- Fixes a globe's pole spacer to the bar around the globe, and is the visible end of the axis. Users undo it by hand to take the globe out.
- Datum: the flat outer seat on the bar. The bar is 5.6 mm thick there, with a 4.3 mm hole.
- Behind the bar is a spacer tapped M4. The end of an axle lies inside it, 12.45 mm below the datum, and must not be touched.
- The bar stands 0.5 mm open, and this part must pull it shut against about 20 N.
- At the lower pole a column comes within 5.8 mm of the screw's axis, about 6 mm out from the seat.
- A leaning hand may press on the upper one with 100 N.
- Polished brass look, indoors.
- Two a globe, so 4,000 a year.

The head needs no slot, because hands turn it: it is a smooth cylinder, 7 mm across and 6 mm high, with its crown rounded by 0.8 mm. It passes the column with about 2 mm to spare.

The shank is 11.5 mm long. That puts 5.9 mm of M4 into the spacer and stops about 1 mm short of the axle. The last 9 mm is threaded, with a 0.5 mm chamfer to start it.

Even 0.1 Nm pulls with about 125 N, far more than the 20 N that closes the bar. At 0.5 Nm, reached with a rubber grip, the head presses on a ring 1.35 mm wide at 26 MPa, which brass bears easily.

The part is turned and threaded from C360 bar, then polished and lacquered. A smooth head without a locker can work loose; that is the price of removal by hand.

The model, in CadQuery:

```python
"""Cap screw."""

import cadquery as cq

cap_d, cap_h, cap_edge = 7, 6, 0.8
pivot_d = 4
pivot_chamfer = 0.5
shank_l = 11.5

cap = cq.Workplane("XY").circle(cap_d / 2).extrude(cap_h).faces(">Z").edges().fillet(cap_edge)
shank = (
    cq.Workplane("XY")
    .circle(pivot_d / 2)
    .extrude(-shank_l)
    .faces("<Z")
    .edges()
    .chamfer(pivot_chamfer)
)

result = cap.union(shank)
```
